Inside each finger housing a stiff insert must fill the rubber finger's open mouth, so that the collar is squeezed against the housing, and must lead air from the port down into the finger. Origin: middle of the housing's lower inner edge, x outward, z up.

The housing's room runs from x = 2.8 to 19 and is 19.2 mm wide, narrowing 2° a side. Above z = 14.6 only y ±4.7 is free. The roof is at z = 19.9, falling 2° outward. The collar's mouth runs from z = 10 down to 4.2, with a 0.7 mm bead at z = 7.2; it seals when the insert stands 2 mm inside the room's walls. Its rim needs holding down from above, and there the room is 1.1 mm wider at both sides, up to z = 13 at x = 0, falling 2° outward, and at its inner end, up to z = 11.9.

Air enters at z = 14.5 through a bore 7.5 mm across, from x = 19 to 23.2, sealed by a 5 × 1.5 O-ring; the fitting's bore is 2.5 mm. At 120 kPa air lifts the insert with 21 N. The fitter pushes insert and finger in together from x = 0; a closing piece then shuts the room at x = 2.8. Make 3,000 a year.

Spigot, air duct and nose in one small hollow piece call for injection moulding. I choose acetal, which is stiff and slides easily into wet rubber. A slide forms the nose and its bore.

The spigot reaches 5.5 mm into the mouth, from z = 10 to 4.5, past the bead. Its lower edge has a 0.7 mm chamfer that rides over the bead on entry. A flange 1.5 mm thick lies on the collar's rim and holds it down.

Above the flange a round-topped hood, 7.6 mm wide, turns the air from the nose down into the finger. The nose's 3 mm bore is wider than the fitting's 2.5 mm, so it does not throttle the flow.

A rib 2.4 mm thick rises to 0.2 mm below the roof. Under pressure the nose, which has 0.1 mm of play, meets its bore first; the insert then tips until the rib's inner end meets the roof. The 21 N act at x = 10.8, between the rib's end at x = 3 and the nose at x = 20, so the nose takes 21 × 7.8 / 17 = 9.6 N and the rib 11.4 N, which is little for either. Its free inner end is also the tab by which the fitter holds the insert and pushes it home.

The O-ring's groove is milled after moulding, so no flash crosses the seat. Its 5.2 mm floor squeezes the ring by about 22 %, and a 0.8 mm lip brings the ring out with the insert.

The part in CadQuery (millimetres):

```python
"""Root support."""

from math import radians, tan
import cadquery as cq

PORT_Z = 14.5
INNER_DRAFT = 2
ROOM_L = 19
ROOM_W = 19.2
ROOM_TOP = 19.9
LEDGE = 1.1  # carries the finger's rim, in both side walls and in the closing piece
GLAND_D = 7.5
GLAND_DEPTH = 4.2
LEAD_IN = 0.3
CLOSING_T = 2.8
COLLAR_GAP = 2  # between the housing and the root support's spigot
ROOT_TOP = 10
ROOT_R = 1.2
BEAD = 0.7  # height of the finger's bead before root support and housing squeeze collar and bead by 20 %
SUPPORT_WALL = 1.5
SUPPORT_DRAFT = 1
SUPPORT_PLAY = 0.2
NOSE_PLAY = 0.1  # each side, in the milled gland
SUPPORT_R = 0.4
GATE_ROOM = 0.7  # for the gate's stub, between the flange's inner edge and the closing piece
SPIGOT_L = 5.5
HOOD_W = 7.6
HOOD_X = 8.5
RIB_T = 2.4  # behind the hood the rib is the tab by which the finger is held and pushed home
SEAT_D = 5.2  # the groove's floor squeezes the O-ring by 22 %
SEAT_W = 2
SEAT_LIP = 0.8  # pilots the nose, and brings the ring out with it
AIR_D = 3
GLAND_FLOOR = ROOM_L + GLAND_DEPTH
NOSE_END = GLAND_FLOOR - SUPPORT_PLAY
SEAT_X = NOSE_END - SEAT_LIP - SEAT_W / 2
RIM_X = CLOSING_T - LEDGE


def slope(degrees):
    return tan(radians(degrees))


def half_space(origin, normal):
    """A block, larger than the part, on the normal's side of a plane."""
    size = 3 * ROOM_L
    return cq.Workplane(cq.Plane(origin, normal=normal)).box(size, size, size, centered=(True, True, False))


def room_half_width(x):
    return ROOM_W / 2 - x * slope(INNER_DRAFT)


def root_outline(inset, ledge=0):
    """A plan that lies inset within the finger's collar or, given the ledge, within its rim."""
    corners = [(x, room_half_width(x) + ledge - inset, ROOT_TOP) for x in (CLOSING_T - ledge + inset, ROOM_L - inset)]
    outline = cq.Wire.makePolygon([(x, -y, z) for x, y, z in corners] + corners[::-1], close=True)
    return outline.fillet2D(ROOT_R, outline.Vertices())


def splined_ends(outline):
    """The outline with straight flanks, and with its ends and corners as splines."""
    edges = []
    for e in outline.Edges():
        flank = e.geomType() == "LINE" and abs(e.Center().y) > 1
        edges.append(e if flank else e.transformGeometry(cq.Matrix()))
    return cq.Wire.assembleEdges(edges)


def hood(inset, bottom):
    """The root support's round-topped air hood; inset gives the room within."""
    r, front = HOOD_W / 2 - inset, ROOM_L - SUPPORT_PLAY
    flare = (PORT_Z - bottom) * slope(SUPPORT_DRAFT)
    solid = (
        cq.Workplane("YZ")
        .moveTo(-r, PORT_Z)
        .lineTo(-r - flare, bottom)
        .lineTo(r + flare, bottom)
        .lineTo(r, PORT_Z)
        .threePointArc((0, PORT_Z + r), (-r, PORT_Z))
        .close()
        .extrude(front)
        .intersect(half_space((HOOD_X + inset, 0, bottom), (1, 0, -slope(SUPPORT_DRAFT))))
    )
    if inset:
        end = front - (COLLAR_GAP + inset + SUPPORT_R)
        solid = solid.intersect(half_space((end, 0, bottom), (-1, 0, -slope(SUPPORT_DRAFT))))
    closed_ends = solid.faces("<X or >X" if inset else "<X")
    return closed_ends.edges("not <Z").fillet(SUPPORT_R + SUPPORT_WALL - inset)


def support_hollow():
    """The air space under the root support, which its core forms."""
    dome = hood(SUPPORT_WALL, ROOT_TOP - 1)
    inset = COLLAR_GAP + SUPPORT_WALL
    return (
        cq.Workplane("XY", origin=((CLOSING_T + ROOM_L) / 2, 0, ROOT_TOP - SPIGOT_L))
        .rect(ROOM_L - CLOSING_T - 2 * inset, 2 * (room_half_width(ROOM_L) - inset))
        .extrude(SPIGOT_L, taper=SUPPORT_DRAFT)
        .edges("not <Z")
        .fillet(SUPPORT_R)
        .union(dome)
    )


def air_bore():
    """The passage through the root support's nose."""
    return (
        cq.Workplane("ZY", origin=(GLAND_FLOOR, 0, PORT_Z))
        .circle(AIR_D / 2)
        .extrude(GLAND_FLOOR - (HOOD_X + ROOM_L) / 2, taper=SUPPORT_DRAFT / 2)
    )


def support_moulding():
    """The root support as moulded, without its groove."""
    flange = (
        cq.Workplane("XY")
        .add(root_outline(SUPPORT_PLAY, LEDGE))
        .toPending()
        .extrude(SUPPORT_WALL)
        .intersect(half_space((RIM_X + GATE_ROOM, 0, ROOT_TOP), (1, 0, 0)))
    )
    spigot_top = root_outline(COLLAR_GAP)
    spigot_end = spigot_top.offset2D(-SPIGOT_L * slope(SUPPORT_DRAFT / 2), "intersection")[0]
    spigot_end = spigot_end.moved(cq.Location((0, 0, -SPIGOT_L)))
    spigot = cq.Workplane(obj=cq.Solid.makeLoft([splined_ends(spigot_top), spigot_end]))
    spigot_root = cq.selectors.BoxSelector(
        (CLOSING_T, 1 - ROOM_W / 2, ROOT_TOP - 0.1), (ROOM_L - 1, ROOM_W / 2 - 1, ROOT_TOP + 0.1)
    )
    support = flange.union(spigot).edges(spigot_root).fillet(SUPPORT_R)
    support = support.faces("<Z").edges().chamfer(BEAD)

    # under pressure the rib bears on the housing's roof and on the closing piece
    rib = [(x, ROOM_TOP - SUPPORT_PLAY - x * slope(INNER_DRAFT)) for x in (ROOM_L - 2, CLOSING_T + SUPPORT_PLAY)]
    rib_solid = (
        cq.Workplane("XY", origin=((rib[0][0] + rib[1][0]) / 2, 0, ROOT_TOP + 1))
        .rect(rib[0][0] - rib[1][0], RIB_T + 0.2)
        .extrude(ROOM_TOP - ROOT_TOP, taper=SUPPORT_DRAFT / 2)
        .intersect(half_space((rib[0][0], 0, rib[0][1]), (-slope(INNER_DRAFT), 0, -1)))
    )
    support = support.union(hood(0, ROOT_TOP + 1)).union(rib_solid)
    support = (
        support.edges("|X")
        .filter(lambda e: 0 < abs(e.Center().y) < RIB_T and e.Center().z > PORT_Z)
        .fillet(SUPPORT_R)
    )
    deck = support.faces("|Z").filter(lambda f: ROOT_TOP + 1 < f.Center().z < ROOT_TOP + 2).edges()
    support = deck.filter(
        lambda e: abs(e.Center().y) < HOOD_W / 2 + 1 and e.Center().x > CLOSING_T
    ).fillet(SUPPORT_R)

    nose = (
        cq.Workplane("YZ", origin=(ROOM_L - SUPPORT_PLAY, 0, PORT_Z))
        .circle(GLAND_D / 2 - NOSE_PLAY)
        .extrude(GLAND_DEPTH)
        .faces(">X")
        .edges()
        .chamfer(LEAD_IN)
    )
    return support.union(nose).cut(support_hollow()).cut(air_bore())


moulding = support_moulding()
groove = (
    cq.Workplane("YZ", origin=(SEAT_X, 0, PORT_Z))
    .circle(GLAND_D / 2)
    .circle(SEAT_D / 2)
    .extrude(SEAT_W / 2, both=True)
)

result = moulding.cut(groove)
```
